This is the first link of a seven-axis robot arm, between joints A1 and A2. Take A2's seam, on A2's axis, as the datum. A2's motor cartridge enters there: 90 mm diameter, 60 mm deep, with eight M4 threads on an 81 mm circle, which begin 4 mm under its rear face. Behind it stands a brake and circuit board, 55 mm across and 24 mm long, which must stay reachable.

A1's axis crosses A2's squarely, 60 mm behind the seam. A1's seam is 160 mm from A2's axis. Its output is 90 mm in diameter, enters 48 mm, and has eight radial M4 threads 40 mm from the seam.

Either joint can give 170 N m. The leads between the joints run inside, and the arm must resist dust and splashes. One shape should serve left and right arms: 400 a year.

Two bores at right angles with a hollow passage between them suit a casting, so this is A356, sand-cast on one core. Milling it from a block would remove most of the metal and still not reach the inside of the bend.

The wall is about 4.5 mm in the middle and thickens toward both seats, where 1.5 mm is left for boring. After machining 7 mm stands round A1's output, enough to sink the radial screw heads. Round A2's cartridge, where no radial screws go, the draft takes the wall from 6 mm at the deck to 4.7 mm at the seam.

A 9 mm deck inside the barrel takes A2's eight axial screws, with 8 mm left under their heads. Its 69 mm opening lets brake and board through. Behind the deck the barrel is cut open 77 mm from the seam and tapped for three M3 screws, so a cap can close it.

Each end face stops 1.5 mm short of its seam. The tube lies on the middle plane, which lets one pattern serve both arms.

The model, in CadQuery:

```python
"""Link 1."""

import math
import cadquery as cq

BARREL_R, SEAT, BOLT_R = 45, 60, 40.5  # the Large cartridge, in the barrel and in the socket
OUTPUT_Z = 48  # face of the torque sensor's rim
LEAD_IN = 0.4  # chamfer at the mouth of each cartridge's bore
SEAM_SCREWS, SEAM_SCREW_Z = 8, 40  # radial screws on each side of a roll joint's seam
SEAM_GAP = 1.5
R, TOP, RISE, LENGTH, WAIST, END_R, TAIL = 51, 101, 60, 160, 41, 52, 70
CROWN = 5  # fullness of a barrel's end; 2 would be an ellipse
FAN, FAN_RUN = 24, 30  # the sections that fan round a link's corner take this much of its tube
CAST_WALL, BORE_STOCK, CAST_DRAFT = 4.5, 1.5, 0.022
DECK_T = 8
CAP_DEPTH = 24
CAP_SCREW_Y = 24
CAP_BOSS_D = 9
CAP_RAMP_X = 10
CUT = TOP - CAP_DEPTH
SUNK = CUT - SEAT - DECK_T
DECK_TOP = SEAT + DECK_T + 1
DECK_END = BARREL_R + 11
CAP_SCREWS = [(-BOLT_R, 0), (DECK_END - 6, -CAP_SCREW_Y), (DECK_END - 6, CAP_SCREW_Y)]


def ease(x, a, b):
    t = min(max((x - a) / (b - a), 0), 1)
    return t * t * (3 - 2 * t)


def tube_row(x):
    """Half width, underside and top of a link's tube at x."""
    half = R + (WAIST - R) * ease(x, 0, 1.5 * R) + (END_R - WAIST) * ease(x, 1.3 * R, 2.1 * R)
    return half, RISE - half, TOP + (RISE + half - TOP) * ease(x, R, 2 * R)


def cast_wall(x):
    """Thick where a cartridge's seat is bored, thin between."""
    barrel = R - BARREL_R + BORE_STOCK
    socket = END_R - BARREL_R + BORE_STOCK
    return barrel + (CAST_WALL - barrel) * ease(x, 0.7 * R, 1.4 * R) + (socket - CAST_WALL) * ease(x, LENGTH - 85, LENGTH - 52)


def in_link(point, cored):
    x, y, z = point
    half, low, high = tube_row(max(x, 0))
    wall = cast_wall(x) if cored else 0
    draft = 0 if cored else CAST_DRAFT * abs(z - RISE) * (1 - ease(x, R, 2 * R))
    across = math.hypot(min(x, 0), y) / (half - wall - draft)
    if z >= RISE:
        n = CROWN + (2 - CROWN) * ease(x, 0, 2 * R)
        return across ** n + ((z - RISE) / (high - wall - RISE)) ** n < 1
    barrel = R - (cast_wall(0) if cored else CAST_DRAFT * (RISE - z))
    return math.hypot(x, y) < barrel or x > 0 and across ** 2 + ((RISE - z) / (RISE - low - wall)) ** 2 < 1


def reach(start, way, cored):
    """Where a line from inside a link meets its skin."""
    start = start.toTuple()
    near, far = 0, 100
    while far - near > 1e-4:
        middle = (near + far) / 2
        if in_link([s + w * middle for s, w in zip(start, way)], cored):
            near = middle
        else:
            far = middle
    return cq.Vector(*start) + cq.Vector(*way) * near


def link_section(centre, angle, cored):
    """The outline in a plane that leans by that angle: 0 across the barrel, 90 across the tube."""
    lean = math.radians(angle)
    ways = []
    for i in range(32):
        a = math.radians(11.25 * i)
        ways.append((math.cos(lean) * math.cos(a), math.sin(a), -math.sin(lean) * math.cos(a)))
    centre = (reach(centre, ways[0], cored) + reach(centre, ways[16], cored)) * 0.5
    points = [reach(centre, way, cored) for way in ways] * 2

    def slope(i):
        return (points[i + 1] - points[i - 1]) * 0.503

    return cq.Wire.assembleEdges([
        cq.Edge.makeSpline(points[i:i + 9], tangents=[slope(i), slope(i + 8)], parameters=list(range(9)), scale=False)
        for i in (0, 8, 16, 24)
    ])


def link_body(cored=False):
    """One loft from seam to seam, through sections that fan round the inside corner. cored gives the cored room."""
    corner, first = tube_row(R)[1] - 8, R + 8 + FAN_RUN
    sections = []
    for u in (i / FAN for i in range(FAN)):
        angle = 90 * (u + u ** 2 - u ** 3)
        way = cq.Vector(math.cos(math.radians(angle)), 0, -math.sin(math.radians(angle)))
        pivot = cq.Vector(first - FAN_RUN * (1 - u ** 6), 0, corner * (1 - (1 - u) ** 3))
        back = min(pivot.x / way.x, (TOP - pivot.z) / 2 / max(-way.z, 0.01))
        sections.append(link_section(pivot - way * back, angle, cored))
    steps = round((LENGTH - first) / (6 * FAN_RUN / FAN))
    for i in range(steps + 1):
        sections.append(link_section(cq.Vector(first + (LENGTH - first) * i / steps, 0, RISE), 90, cored))
    return cq.Workplane(obj=cq.Solid.makeLoft(sections))


def turned(points):
    """A tool turned about Z from its (radius, height) outline."""
    return (
        cq.Workplane("XZ")
        .polyline(points)
        .close()
        .revolve(360, (0, 0), (0, 1))
        .rotate((0, 0, 0), (0, 0, 1), 15)
    )


def cartridge_seat(depth, outside):
    """What is machined away at a seam: its face, a lead-in and an H7 bore with a shoulder."""
    return turned([
        (0, 1), (outside + 2, 1), (outside + 2, -SEAM_GAP), (BARREL_R + LEAD_IN, -SEAM_GAP),
        (BARREL_R, -SEAM_GAP - LEAD_IN), (BARREL_R, -depth), (0, -depth),
    ])


# The core: the room inside a link as cast, either side of the deck and through its middle
deck = cq.Workplane("XY", origin=(DECK_END - 200, 0, SEAT - BORE_STOCK)).box(
    200, 200, DECK_TOP - SEAT + BORE_STOCK, centered=(False, True, False)
)
bosses = (
    cq.Workplane("XY", origin=(0, 0, SEAT))
    .pushPoints(CAP_SCREWS)
    .circle(CAP_BOSS_D / 2 + 0.5)
    .extrude(CUT - SEAT)
)
middle = (
    cq.Workplane("XY", origin=(0, 0, SEAT - 2 * BORE_STOCK))
    .circle(BOLT_R - 4 - 2)
    .extrude(CUT - SEAT + 3 * BORE_STOCK)
)
room = link_body(cored=True).cut(deck).cut(bosses).union(middle)

# All that lies above the cap's parting: level over the barrel, curving up along the tube
cap_zone = (
    cq.Workplane("XZ")
    .moveTo(-R - 5, CUT)
    .lineTo(CAP_RAMP_X, CUT)
    .tangentArcPoint((TAIL + 3, TOP + 3), relative=False)
    .lineTo(TAIL + 3, TOP + 9)
    .lineTo(-R - 5, TOP + 9)
    .close()
    .extrude(R + 15, both=True)
)

barrel_seat = cartridge_seat(SEAT, R).rotate((0, 0, 0), (1, 0, 0), 180)
socket_seat = cartridge_seat(OUTPUT_Z, END_R).rotate((0, 0, 0), (0, 1, 0), 90).translate((LENGTH, 0, RISE))

# M4 clearance holes whose cap screws bear at the depth SUNK
counterbore = turned([(0, 0.5), (4, 0.5), (4, -SUNK), (2.25, -SUNK), (2.25, SEAT - CUT - 0.5), (0, SEAT - CUT - 0.5)]).val()
end_screws = (
    cq.Workplane("XY", origin=(0, 0, CUT))
    .polarArray(BOLT_R, 180 / SEAM_SCREWS, 360, SEAM_SCREWS)
    .eachpoint(lambda loc: counterbore.moved(loc), True)
)

# M3 threads, drilled two pitches deeper and ending in the drill's point
tap = turned([(0, 0.5), (1.5, 0.5), (1.5, -7.5), (1.25, -7.5), (1.25, -8.5), (0, -9.25)]).val()
cap_screws = (
    cq.Workplane("XY", origin=(0, 0, CUT))
    .pushPoints(CAP_SCREWS)
    .eachpoint(lambda loc: tap.moved(loc), True)
)

# M4 clearance holes whose countersunk heads end 0.4 below the face
wide = 2.24 * 4 / 2 + 0.4
sink_depth = END_R - BARREL_R + 0.5
countersink = turned([(0, 1), (wide + 1, 1), (2.25, 2.25 - wide), (2.25, -sink_depth), (0, -sink_depth)]).val()
outward = cq.Location(cq.Vector(0, 0, 0), cq.Vector(0, 1, 0), 90)
seam_screws = (
    cq.Workplane("YZ", origin=(LENGTH - SEAM_SCREW_Z, 0, RISE))
    .polarArray(END_R, 0, 360, SEAM_SCREWS)
    .eachpoint(lambda loc: countersink.moved(loc * outward), True)
)

result = (
    link_body()
    .cut(room.add(cap_zone), clean=False)
    .cut(barrel_seat.add(socket_seat), clean=False)
    .cut(end_screws, clean=False)
    .cut(cap_screws, clean=False)
    .cut(seam_screws, clean=False)
)
```
